- Mounts a 100 W servo motor and a strain wave reducer in a robot's elbow, on one axis, with the grease shut in.
- Datum: the reducer's seat; "behind" means toward the motor.
- Reducer: flange Ø90, eight Ø3.4 holes on Ø84; its diaphragm flexes inside Ø71.
- Housing: Ø68 H7 bore, 14 mm deep; face 3 mm behind the datum, eight M3 threads on Ø84.
- Motor: face 11 mm behind the datum; pilot Ø30, 2.5 high; two M4 screws on Ø46; shaft Ø8.
- Seal: 8 x 18 x 5.
- Arm's link: turns in front of the rim, its face 2.5 mm ahead of the datum.
- Motor and reducer leave the housing together, as a cartridge, on the reducer's side.
- Peak torque 60 N m. The rim shows outside, in coolant mist. 300 a year.

Since the whole drive comes out on the reducer's side, the motor never has to be drawn through this piece. The shaft seal can sit straight in it, with no separate carrier.

I turn it from 6061. The bore steps from the motor's Ø30 pilot to the seal's Ø18 seat, then to a Ø14 hole through a 1.5 mm shoulder. The spigot is Ø67.9, 0.1 mm loose in the housing, because the fit that matters is between motor and gear.

The disc is Ø112, with 3 mm between reducer and housing and a rim 1.5 mm high that centres the reducer's flange and clears the turning link by 1 mm. The reducer's eight screws clamp it all. Inside Ø71 the face is sunk 1 mm, so the diaphragm doesn't touch.

An O-ring groove of 73 mm bore lies between that relief and the screws. The motor's M4 threads are inside it and so stay blind, 6.8 mm deep. Paint covers the rim that shows.

Bare metal doesn't seal the disc against the housing, and coolant that creeps under it gets past the loose spigot to the motor. So the disc goes on with an unbroken bead of liquid gasket between spigot and screws, where the face is about 6 mm wide. A second O-ring has no room there: its groove and the reducer's, each 1.5 mm deep, would meet in the 3 mm disc. I choose a gasket that doesn't set, so that the cartridge still comes away; it is wiped off and laid afresh each time.

CAD program (FreeCAD, mm):

```python
"""Elbow adapter."""

import math
import FreeCAD as App
import Part
from FreeCAD import Vector

lead = 0.5  # lead-in chamfers
drill_point = 140
m3_clear = 3.4
m4, m4_pitch = 4, 0.7


def ring(d, count, start=0.0):
    """Spots at even steps on a circle."""
    return [polar(d / 2, start + 360 * k / count) for k in range(count)]


def polar(r, angle):
    return Vector(r * math.cos(math.radians(angle)), r * math.sin(math.radians(angle)), 0)


motor_pilot, motor_circle, motor_angles, motor_seal = 30, 46, (135, 315), 18
motor_pilot_length = 2.5
shaft_seal_width = 5
hat_d, hat_circle, hat_race = 90, 84, 70
hat_screws = 8
hat_relief = 1  # each seat is sunk inside the clamped flange, so that the diaphragm flexes free
adapter_d, adapter_spigot, adapter_disc, adapter_rim, adapter_o_ring = 112, 68, 3, 1.5, 73
adapter_floor, adapter_play = 11, 0.1
cord_width, cord_depth = 2.7, 1.5  # the groove of an O-ring


def chamfered(corners):
    """The corners with each negative third number worked out as a chamfer of that size."""
    out = []
    for before, c, after in zip(corners[-1:] + corners[:-1], corners, corners[1:] + corners[:1]):
        p = Vector(c[0], 0, c[1])
        if len(c) > 2:
            for n in (before, after):
                out.append(p - (Vector(n[0], 0, n[1]) - p).normalize() * c[2])
        else:
            out.append(p)
    return out


def spun(profile):
    """A profile (radius, height) revolved about the Z axis."""
    points = chamfered(profile)
    face = Part.Face(Part.makePolygon(points + points[:1]))
    return face.revolve(Vector(0, 0, 0), Vector(0, 0, 1), 360)


def seal_bore(face, top):
    """From top down to the motor's face: the way for its shaft, the seat of the shaft seal, and its pilot."""
    pilot_floor = face + motor_pilot_length + 1
    seal_floor = pilot_floor + shaft_seal_width
    return [(motor_seal / 2 - 2, top), (motor_seal / 2 - 2, seal_floor), (motor_seal / 2, seal_floor),
            (motor_seal / 2, pilot_floor, -lead), (motor_pilot / 2, pilot_floor), (motor_pilot / 2, face, -lead)]


def adapter_profile():
    """Spigot for the housing, pilot for the reducer, relief for its diaphragm, and the bore for the seal."""
    spigot, relief = (adapter_spigot - adapter_play) / 2, hat_race / 2 + 0.5
    return [(spigot, -adapter_floor, -lead), (spigot, -adapter_disc),
            (adapter_d / 2, -adapter_disc, -lead), (adapter_d / 2, adapter_rim, -lead),
            (hat_d / 2, adapter_rim, -lead), (hat_d / 2, 0),
            (relief, 0), (relief, -hat_relief), *seal_bore(-adapter_floor, -hat_relief)]


def adapter_holes():
    """The motor's holes lie inside the O-ring, so they are blind."""
    clearance = Part.makeCylinder(m3_clear / 2, adapter_disc + 2, Vector(0, 0, -adapter_disc - 1))
    r = (m4 - m4_pitch) / 2
    thread_end = -adapter_floor + 6.8
    drill_end = thread_end + 2 * m4_pitch  # the drill goes two pitches deeper
    tapped = spun([(0, -adapter_floor), (m4 / 2, -adapter_floor), (m4 / 2, thread_end), (r, thread_end),
                   (r, drill_end), (0, drill_end + r / math.tan(math.radians(drill_point / 2)))])
    return ([clearance.translated(spot) for spot in ring(hat_circle, hat_screws, 180 / hat_screws)]
            + [tapped.translated(polar(motor_circle / 2, angle)) for angle in motor_angles])


def o_groove(bore, z):
    return [(bore / 2, z), (bore / 2, z - cord_depth), (bore / 2 + cord_width, z - cord_depth), (bore / 2 + cord_width, z)]


# its disc goes on the housing with non-setting liquid gasket, inside the screws
part = spun(adapter_profile())
part = part.cut(spun(o_groove(adapter_o_ring, 0)))
for hole in adapter_holes():
    part = part.cut(hole)

result = part
Part.show(result)
```
